If a sealed lithium cell is abused, gas builds up inside. This part must let it out through the lid before the case bursts.

- It opens at 0.4 to 0.8 MPa and need not close again; the cell is then scrap.
- No piece may fly off when it opens.
- The lid is aluminium 3003, 3.5 mm thick, with an oval opening of 26 x 15 mm.
- Round the opening, the lid's underside has an oval pocket, 31.16 x 20.16 mm and 0.3 mm deep. The part sits there and may not stand out below the lid.
- Above the opening lies only a thin film, which lifts off.
- Until it opens, it must stay gas-tight for ten years over carbonate electrolyte and its vapour, with no service.
- Yearly need: 2,000,000, at low cost.

A resealing valve would need a spring and a seat that could leak, for a cell that is scrap once it has vented. I use a plate that tears: 0.3 mm aluminium 1050, stamped to a 31 x 20 mm oval that fills the lid's pocket. It overlaps the opening by 2.5 mm all round, and that land takes a continuous laser weld.

One coined score, 0.6 mm wide, runs along the middle and round both ends. It outlines two doors, about 270 mm2 in all. The 11 mm straight sides are not scored, so the doors hinge there and stay on the plate. The score's outline is 25 x 14 mm, which keeps it 0.5 mm inside the opening's edge, off the weld land and free to lift.

The score is 0.2 mm deep and leaves 0.1 mm to tear. That is a starting value: burst trials must set the depth that opens at 0.4 to 0.8 MPa.

The model, in CadQuery:

```python
"""Burst vent."""

import cadquery as cq

VENT_L, VENT_W = 31, 20
VENT_T = 0.3
DOORS_L, DOORS_W, SCORE_W, SCORE_DEPTH = 25, 14, 0.6, 0.2

# Sketch slots take the distance between the arc centres
score = (
    cq.Sketch()
    .slot(DOORS_L - DOORS_W, DOORS_W)
    .slot(DOORS_L - DOORS_W, DOORS_W - 2 * SCORE_W, mode="s")
    .rect(DOORS_L - DOORS_W, VENT_W, mode="s")
    .rect(DOORS_L - SCORE_W, SCORE_W)
    .clean()
)

vent = cq.Workplane("XY").slot2D(VENT_L, VENT_W).extrude(VENT_T)
grooves = (
    cq.Workplane("XY")
    .workplane(offset=VENT_T)
    .placeSketch(score)
    .extrude(-SCORE_DEPTH)
)

result = vent.cut(grooves)
```
